- Covers a robot's upper arm and keeps fingers out of the shoulder.
- Datum: shoulder centre; x away from the body, z up. The arm lifts 45 degrees outward about y, with 3 degrees of overtravel.
- Arm: two bars 22 mm wide, outer faces at x = ±22. The inner one has an M3 thread at z = -62.
- Shoulder cover: inner radius 66.5 mm, wall 2.5 mm, with a slot 57 mm wide for the arm. Outward the slot ends 1.5 mm past the arm's tube as it stands at 48 degrees.
- On the body's side a sliding leaf, 57.3 to 59.3 mm from the axis and hooked inward, must be pulled out from 24 degrees on.
- Elbow: a 55.3 mm seat at z = -144; a 6 mm pin crosses along x at y = -6, z = -141.
- Servo screws at z = -38, y = ±8 are reached from the body's side.
- A 3 mm lead to the elbow's servo enters the sleeve's top at x = -19, y = 16.
- Children grip it. 10 a year.

Tube, shutters and hook in one piece would need a mould with several slides. At ten a year I sinter it in PA12, then fill and paint it.

The arm is a 55 mm tube with 2.5 mm walls. Its top 20 mm is thicker and holds the bars with 0.3 mm of play at their edges; one sunk M3 screw fixes it. Notches in the lower rim straddle the elbow's pin.

Outward, a ball-shaped shutter 2 mm thick closes the slot. Its 64.7 mm radius keeps it 1.8 mm off the cover. Toward the body a second shutter lies inside the leaf's path, and its hook, 2.5 mm high, catches the leaf as the arm rises. A square heel, 55 mm wide, fills the 57 mm slot and pushes the leaf home again. Two 5 mm holes let a driver through to the servo's screws. The four screws on its outer side lie behind the ball-shaped shutter, and an angled hex key turns them from above.

One trap for fingers is left. As the arm rises, the tube closes on the slot's outer end: about 5 mm stay open at 45 degrees and 1.5 mm at 48, in a groove over 4 mm deep, where a child's finger can be crushed. So I ask the cover's designer to run the slot 10.5 mm further and end it square instead of round, so that 12 mm stay open ahead of the whole tube; a round end would leave 12 mm in the middle only, and under 8 mm at 45 degrees to either side. The sleeve is drawn for that slot: its ball-shaped shutter reaches 5 degrees above the shoulder's centre. The square corners lie less than 2 degrees below the centre. A shutter that ended 12 degrees below it would leave over 10 mm open there, and one that ended level with it would bare the corners when the arm hangs 3 degrees past its rest. Until the cover has the longer slot the trap remains, and the arm must not move near children.

The part in CadQuery (millimetres):

```python
"""Right sleeve."""

import math
import cadquery as cq

UPPER_ARM = 180
CAP_R = 69
CAP_WALL = 2.5
ARM_D = 55
ARM_WALL = 2.5
SPAR_T, SPAR_W, SPAR_PLAY, SLEEVE_TOP, SLEEVE_SCREW_Z, SLEEVE_SEAT = 5, 22, 0.3, -48, -62, 3.5
SLOT_HALF, HEEL_Z, SHUTTER_R, SHUTTER_T, SHUTTER_END, SHUTTER_PLAY = ARM_D / 2 + 1, -63, 52.5, 2, 53, 0.3
LEAF_R = 57.3
LEAF_ANGLES = (25, 56.5)
HOOK = 2
DRUM_SEAT_Z = 36
ELBOW_PIN = (-6, 39)
ELBOW_PIN_D = 6
CLEAR = {2: 2.4, 2.5: 2.9, 3: 3.4, 4: 4.5, 5: 5.5, 6: 6.6}  # ISO 273 clearance holes

LARGE_WIDTH = 34
SERVO_SIDE_ROWS = (8, 38)
SERVO_SIDE_SPAN = 16
SIGNS = (1, -1)


def polar(radius, angle):
    return radius * math.cos(math.radians(angle)), radius * math.sin(math.radians(angle))


def block(x0, x1, y0, y1, z0, z1):
    centre = ((x0 + x1) / 2, (y0 + y1) / 2, (z0 + z1) / 2)
    return cq.Workplane("XY", origin=centre).box(abs(x1 - x0), abs(y1 - y0), abs(z1 - z0))


def band(inner, outer, start, end, half):
    """Part of a tube about the lift's axis, between two angles from straight down toward the body."""
    a, b = -90 - end, -90 - start
    middle = (a + b) / 2
    return (
        cq.Workplane("XZ", origin=(0, half, 0))
        .moveTo(*polar(inner, a))
        .lineTo(*polar(outer, a))
        .threePointArc(polar(outer, middle), polar(outer, b))
        .lineTo(*polar(inner, b))
        .threePointArc(polar(inner, middle), polar(inner, a))
        .close()
        .extrude(2 * half)
    )


SPAR_HALF = LARGE_WIDTH / 2 + SPAR_T

bottom, side = DRUM_SEAT_Z - UPPER_ARM, SPAR_W / 2 + SPAR_PLAY
mouth_x, mouth_z = polar(LEAF_R + SHUTTER_T + SHUTTER_PLAY, -90 - LEAF_ANGLES[0])

ball_outer, ball_inner = CAP_R - CAP_WALL - 1.8, CAP_R - CAP_WALL - 3.8
ball_half = ARM_D / 2 - 1
outer_x = math.sqrt(ball_outer**2 - ball_half**2)
inner_x = math.sqrt(ball_inner**2 - ball_half**2)
shutter = (
    cq.Workplane("XY")
    .moveTo(inner_x, -ball_half)
    .lineTo(outer_x, -ball_half)
    .threePointArc((ball_outer, 0), (outer_x, ball_half))
    .lineTo(inner_x, ball_half)
    .threePointArc((ball_inner, 0), (inner_x, -ball_half))
    .close()
    .revolve(90, (0, 0, 0), (0, 1, 0))
    .rotate((0, 0, 0), (0, 1, 0), -5)  # up over the square corners of the cap's slot
)

part = shutter.union(
    cq.Workplane("XY", origin=(0, 0, bottom)).circle(ARM_D / 2).extrude(SLEEVE_TOP - bottom)
)

# heel, the room for the leaf in it, and the inner shutter with its hook
part = (
    part.union(block(-ARM_D / 2, 0, -ARM_D / 2, ARM_D / 2, SLEEVE_TOP, HEEL_Z))
    .cut(band(SHUTTER_R + SHUTTER_T, LEAF_R + SHUTTER_T + SHUTTER_PLAY, LEAF_ANGLES[0], LEAF_ANGLES[1], SLOT_HALF))
    .cut(block(-ARM_D, mouth_x, -SLOT_HALF, SLOT_HALF, mouth_z, SLEEVE_TOP))
    .union(band(SHUTTER_R - 2, SHUTTER_R + SHUTTER_T, LEAF_ANGLES[0] - 6, LEAF_ANGLES[0] + 10, ARM_D / 2))
    .union(band(SHUTTER_R, SHUTTER_R + SHUTTER_T, LEAF_ANGLES[0], SHUTTER_END, ARM_D / 2))
    .union(band(SHUTTER_R, LEAF_R - SHUTTER_PLAY, SHUTTER_END - HOOK, SHUTTER_END, ARM_D / 2))
)

# way in for the lift servo's screws
part = part.cut(
    cq.Workplane("YZ", origin=(-SPAR_HALF, 0, -SERVO_SIDE_ROWS[1]))
    .pushPoints([(s * SERVO_SIDE_SPAN / 2, 0) for s in SIGNS])
    .circle(5 / 2)
    .extrude(-ARM_D / 2)
)

bore = (
    cq.Workplane("XY", origin=(0, 0, SLEEVE_TOP - 20))
    .circle(ARM_D / 2 - ARM_WALL)
    .extrude(bottom - SLEEVE_TOP)
)
part = (
    part.cut(bore)
    .cut(block(-SPAR_HALF, SPAR_HALF + 2 * SPAR_PLAY, -side, side, SLEEVE_TOP + 5, SLEEVE_TOP - 20))
    .cut(block(-15, 15, -19, 19, SLEEVE_TOP, SLEEVE_TOP - 20))
    .cut(block(1 - SPAR_HALF, 0, side + 1.5, 19, SLEEVE_TOP + 5, SLEEVE_TOP - 9))  # way for the elbow's lead
)

screw = cq.Workplane("YZ", origin=(-ARM_D / 2, 0, SLEEVE_SCREW_Z))
part = (
    part.cut(screw.circle(CLEAR[3] / 2).extrude(10))
    .cut(screw.circle(7 / 2).extrude(ARM_D / 2 - SPAR_HALF - SLEEVE_SEAT))
)

# notches for the elbow's stop pin
part = part.cut(
    cq.Workplane("YZ", origin=(-ARM_D / 2, 0, 0))
    .center(ELBOW_PIN[0], ELBOW_PIN[1] - UPPER_ARM - 3)
    .slot2D(6 + ELBOW_PIN_D + 1, ELBOW_PIN_D + 1, 90)
    .extrude(ARM_D)
)

result = part
```
